Two gearmotors lie side by side in a crawler's hull, 38 mm between axes, and drive pinions that run in a bulkhead. Each motor must be joined to the bulkhead after the pinion and its circlip are in place. Quantity: 240 a year.

Datum: the motor's mounting face, distances towards the bulkhead.
- Motor: 36 mm diameter; pilot 21.96 mm, 2 mm long; four M3 threads on a 31 mm circle, at 30° to the hull's width.
- Bulkhead: front face at 4 mm; register bore 31 mm, 2 mm deep; M3 threads at ±15, ±15 mm; pockets for screw heads over the motor's threads.
- Pinion shank: ends at 3.5 mm. Its circlip, 21.5 mm across the lugs, lies from 4.75 to 5.85 mm.
- The bay wall is 19 mm from the motor's axis.
- Torque up to 11 N m, reversing.

The motor's own screws end up hidden behind the bulkhead joint, so two sets are needed: one fitted on the bench, one reached from the motor side. At ±15 mm an M3 head just passes the 36 mm motor body, with about 0.5 mm to spare. That gives a 37 mm square plate, which leaves 1 mm to the neighbouring one.

The plate is 4 mm thick with a 30.98 mm register 1.8 mm high, so it seats on the face and not on the bottom of the bore. A 26 mm recess clears the circlip and leaves a 2.5 mm web, enough for the motor's 2 mm pilot. The motor screw heads sink to the same level.

At 11 N m the motor screws share 177 N each and the outer ones 130 N, light work for M3. It is milled from 6061-T6, with register and pilot bore in one set-up so that motor and pinion stay in line.

The part in build123d (millimetres):

```python
"""Motor adapter."""

import math
from build123d import *

def grid(us, vs):
    return [(u, v) for u in us for v in vs]


def polar(radius, angle):
    return radius * math.cos(math.radians(angle)), radius * math.sin(math.radians(angle))


def bolt_circle(radius, count, start=0):
    return [polar(radius, start + 360 * k / count) for k in range(count)]


def oblong(u0, u1, v0, v1, r=0):
    return [(u0, v0, r), (u1, v0, r), (u1, v1, r), (u0, v1, r)]


CLEARANCE = {2: 2.4, 2.5: 2.9, 3: 3.4, 4: 4.5, 5: 5.5, 6: 6.6}  # ISO 273, medium
CAP_HEAD = {2: 3.8, 2.5: 4.5, 3: 5.5, 4: 7, 5: 8.5, 6: 10}  # ISO 4762
LEAD_IN = 0.5
CENTRE = [(0, 0)]
MOTOR_HOLES, MOTOR_PILOT_D = bolt_circle(15.5, 4, 30), 22
ADAPTER, ADAPTER_T, ADAPTER_WEB, ADAPTER_SCREWS = oblong(-18.5, 18.5, -18.5, 18.5, 3), 4, 2.5, grid((-15, 15), (-15, 15))
REGISTER_D, REGISTER_L, CLIP_ROOM_D = 31, 2, 26
WAYS = {"x": Vector(1, 0, 0), "y": Vector(0, 1, 0), "z": Vector(0, 0, 1)}


def plane(axis, at):
    """The sketch plane across an axis: (u, v) are (y, z), (x, z) or (x, y)."""
    return {"x": Plane.YZ.offset(at), "y": Plane.XZ.offset(-at), "z": Plane.XY.offset(at)}[axis]


def way(face):
    return WAYS[face[1]] * (1 if face[0] == "+" else -1)


def seats(face, at, points=CENTRE):
    """Places on a face such as "+x", each with its z pointing out of that face."""
    across = plane(face[1], at)
    return [Plane(across.from_local_coords(p), x_dir=across.x_dir, z_dir=way(face)).location for p in points]


def outline(corners):
    with BuildSketch() as sketch:
        Polygon(*[c[:2] for c in corners], align=None)
        for u, v, size in (c for c in corners if len(c) > 2 and c[2]):
            corner = sketch.vertices().sort_by_distance((u, v, 0))[0]
            if size > 0:
                fillet(corner, size)
            else:
                chamfer(corner, -size)
    return sketch.sketch


def discs(d, points=CENTRE):
    with BuildSketch() as sketch:
        with Locations(*points):
            Circle(d / 2)
    return sketch.sketch


def pad(axis, start, end, sketch, mode=Mode.ADD):
    """Extrudes a sketch or an outline between two stations on an axis."""
    sketch = outline(sketch) if isinstance(sketch, list) else sketch
    extrude(plane(axis, min(start, end)) * sketch, abs(end - start), dir=WAYS[axis], mode=mode)


def hole(places, *steps):
    """A stepped hole at each place, from its (diameter, depth) corners."""
    corners = [(0, steps[0][1]), *steps, (0, steps[-1][1])]
    tool = Solid.revolve(Face(Wire.make_polygon([(d / 2, 0, -depth) for d, depth in corners])), 360, Axis.Z)
    with Locations(*places):
        add(tool, mode=Mode.SUBTRACT)


def drill(places, d, depth):
    hole(places, (d, 0), (d, depth))


def bore(places, d, depth):
    """A seat with its lead-in."""
    hole(places, (d + 2 * LEAD_IN, 0), (d, LEAD_IN), (d, depth))


def screw_holes(places, d, depth, head_room=0, sunk=False):
    """Clearance holes under the seats of screws, with a counterbore above them or a countersink."""
    clear, head = CLEARANCE[d], CAP_HEAD[d] + 0.6
    if sunk:
        mouth = [(2.24 * d, 0), (clear, (2.24 * d - clear) / 2)]  # ISO 10642
    else:
        mouth = ([(head, -head_room), (head, 0)] if head_room else []) + [(clear, 0)]
    hole(places, *mouth, (clear, depth))


top = ADAPTER_T + REGISTER_L - 0.2
with BuildPart() as adapter:
    pad("z", 0, ADAPTER_T, ADAPTER)
    pad("z", ADAPTER_T, top, discs(REGISTER_D - 0.02))
    bore(seats("-z", 0), MOTOR_PILOT_D, top)
    drill(seats("+z", top), CLIP_ROOM_D, top - ADAPTER_WEB)
    screw_holes(seats("+z", ADAPTER_WEB, MOTOR_HOLES), 3, ADAPTER_WEB, head_room=top - ADAPTER_WEB)
    screw_holes(seats("-z", 0, ADAPTER_SCREWS), 3, ADAPTER_T)

result = adapter.part
```
